The rotating drum of a patrol robot's hub motor joins tyre, magnets, brake and outer bearing; 400 are made a year. From the tyre's middle plane, outward positive: the tyre sits on 204 mm, held by a ring with eight M4 screws on a 195 mm circle at +28. The magnet ring, 186.09 mm outside, lies from −18 to +24. A 47 mm bearing lies from +28 to +42. Two brake discs, with hexagonal holes 62.5 mm across flats, slide between +25.7 and +31.6; the brake's body is 116 mm wide and ends at +34.1. The motor's coils reach +29 at 80 mm radius. An inner cover joins at −24 with eight M4 screws on the same circle, clocked by a 4 mm pin; its spigot enters the drum's 186 mm bore to −19 and seals there with an O-ring. A 64 mm cap closes the hub at +45 with three M4 screws on 55 mm. It carries 1,600 N and 70 N m, warms to 85 °C, and stands in water.

Bearing and magnets must run true to each other, because the air gap is small. So the drum is turned from a 6061-T6 billet, with both seats cut in one chucking.

The magnet seat of 186 mm under the 204 mm tyre seat leaves a 9 mm wall, just enough for M4 threads from both ends. Aluminium grows more than steel when warm, so the bearing's bore is 0.036 mm under size to keep its grip at 85 °C. Growth takes up 0.035 mm of that, and a bearing may be 0.011 mm small, so retaining compound backs the fit. The magnet ring's shrink fit of 0.09 mm is gone past about 60 °C, so a pin in a 4 mm radial hole then carries the torque: 70 N m / 0.093 m is 753 N, or 60 MPa in the pin. At 85 °C the ring has 0.05 mm of play, so it can sit 0.025 mm off centre, a thirtieth of the 0.75 mm air gap. The hole goes right through the wall, so the pin is pressed in with sealant to keep water out. The cap's three screw holes open into the motor too, so the cap is glued on and its screws are set in threadlocker.

Inside the outer wall, a pocket 9.5 mm deep goes down to +35 and clears brake and coils. It is milled round a hexagonal boss, which drives the discs directly and saves a separate hub. The wall left over the brake is 4.5 to 5 mm. Farther out it thins to 4 mm under the dimple, and to 2.9 mm between the pocket's outer corner and the sloping edge of the outer face. Shallow lines and a dimple mark the outer face.

CAD program (CadQuery, mm):

```python
"""Wheel shell."""

from math import cos, radians, sin
import cadquery as cq


def polar(r, angle):
    return r * cos(radians(angle)), r * sin(radians(angle))


def circle_of(r, count, start=0):
    return [polar(r, start + 360 * k / count) for k in range(count)]


PITCH = {3: 0.5, 4: 0.7, 5: 0.8, 6: 1.0, 8: 1.25}
TAP_DRILL = {3: 2.5, 4: 3.3, 5: 4.2, 6: 5.0, 8: 6.8}
LEAD_IN = 0.5
SEAT_D = 204
SEAT_HALF = 28
RING_T = 2.5
RIM_SCREWS = circle_of(97.5, 8, 7)
HUB_ANGLE = 65
DRUM_D, DRUM_FACE_D, DRUM_Z, HUB_D, HUB_Z, HUB_SCREWS, DRUM_LINES = 186, 160, 40, 64, 45, circle_of(27.5, 3, HUB_ANGLE), 8
ROTOR_D = 186
STACK_Z = (-18, 24)
B6204 = (20, 47, 14)
OUTER_BEARING_Z = 28
COVER_JOINT_Z = -24
SHELL_FLOOR = 25.5
SHELL_POCKET = (36, 82, 9.5)
DOWEL, DOWEL_ANGLE, HUB_TAP = (4, 12), 30, 11
BEARING_SHRINK = 0.018
RIM_TAP = (9, 11)


def peg(places, d, start, end):
    """A cylinder from start to end along the z axis of each place."""
    low, high = min(start, end), max(start, end)
    return cq.Workplane("XY", origin=(0, 0, low)).pushPoints(places).circle(d / 2).extrude(high - low)


def tap(places, m, z, depth, way):
    """Blind tapped holes, drilled three pitches deeper."""
    thread = peg(places, m, z - way, z + way * depth)
    drill = peg(places, TAP_DRILL[m], z - way, z + way * (depth + 3 * PITCH[m]))
    return thread.union(drill)


WHEEL_SEAT = B6204[1] / 2 - BEARING_SHRINK
ROTOR_SEAT = ROTOR_D / 2
WHEEL_SHELL = [(20.5, HUB_Z), (HUB_D / 2, HUB_Z), (HUB_D / 2, DRUM_Z), (DRUM_FACE_D / 2, DRUM_Z), (DRUM_D / 2, SEAT_HALF + RING_T),
               (DRUM_D / 2, SEAT_HALF), (SEAT_D / 2, SEAT_HALF),
               (SEAT_D / 2, COVER_JOINT_Z), (ROTOR_SEAT + 0.5, COVER_JOINT_Z), (ROTOR_SEAT, COVER_JOINT_Z + 1), (ROTOR_SEAT, STACK_Z[1]),
               (90, STACK_Z[1]), (88.5, SHELL_FLOOR),
               (24, SHELL_FLOOR), (WHEEL_SEAT, SHELL_FLOOR + LEAD_IN), (WHEEL_SEAT, OUTER_BEARING_Z + B6204[2]),
               (20.5, OUTER_BEARING_Z + B6204[2])]
DRUM_LINE, DRUM_DIMPLE = (38, 72, 2, 0.5), (polar(62, 110), 4, 1)  # lines on the drum: radii, width, depth; its dimple: place, width, depth
COVER_DOWEL, COVER_DOWEL_Z = polar(97.5, DOWEL_ANGLE), COVER_JOINT_Z - 3.5
ROTOR_DOWEL = cq.Plane(origin=(*polar(SEAT_D / 2, DOWEL_ANGLE), STACK_Z[1] - 3.5), xDir=(0, 0, 1), normal=(*polar(1, DOWEL_ANGLE), 0))


def brake_hexagon():
    """The shell's boss on which the brake's discs float; its corners lie at the hub's screws."""
    return (
        cq.Workplane("XY", origin=(0, 0, SHELL_FLOOR))
        .polygon(6, 2 * SHELL_POCKET[0])
        .extrude(SHELL_POCKET[2])
        .edges("|Z")
        .fillet(2)
        .rotate((0, 0, 0), (0, 0, 1), HUB_ANGLE)
    )


(inner, outer, width, depth), (dimple, dimple_d, dimple_depth) = DRUM_LINE, DRUM_DIMPLE

shell = cq.Workplane("XZ").polyline(WHEEL_SHELL).close().revolve(360, (0, 0, 0), (0, 1, 0))
pocket = (
    cq.Workplane("XY", origin=(0, 0, SHELL_FLOOR))
    .circle(SHELL_POCKET[1])
    .extrude(SHELL_POCKET[2])
    .cut(brake_hexagon())
)
drum_lines = (
    cq.Workplane("XY", origin=(0, 0, DRUM_Z))
    .polarArray((inner + outer) / 2, 0, 360, DRUM_LINES)
    .slot2D(outer - inner + width, width)
    .extrude(-depth)
)
drum_ring = (
    cq.Workplane("XY", origin=(0, 0, DRUM_Z))
    .circle(outer + width / 2 + 0.2)
    .circle(outer - width / 2)
    .extrude(-depth)
)
rotor_dowel = cq.Workplane(ROTOR_DOWEL).workplane(offset=1).circle(DOWEL[0] / 2).extrude(-DOWEL[1] - 1)

result = (
    shell.cut(pocket)
    .cut(tap(RIM_SCREWS, 4, SEAT_HALF, RIM_TAP[0], -1))
    .cut(tap(RIM_SCREWS, 4, COVER_JOINT_Z, RIM_TAP[1], 1))
    .cut(peg(HUB_SCREWS, TAP_DRILL[4], SHELL_FLOOR - 1, HUB_Z))
    .cut(peg(HUB_SCREWS, 4, HUB_Z - HUB_TAP, HUB_Z))
    .cut(peg([COVER_DOWEL], DOWEL[0], COVER_JOINT_Z, COVER_DOWEL_Z + DOWEL[1] + 1))
    .cut(rotor_dowel)
    .cut(drum_lines)
    .cut(drum_ring)
    .cut(peg([dimple], dimple_d, DRUM_Z - dimple_depth, DRUM_Z))
)
```
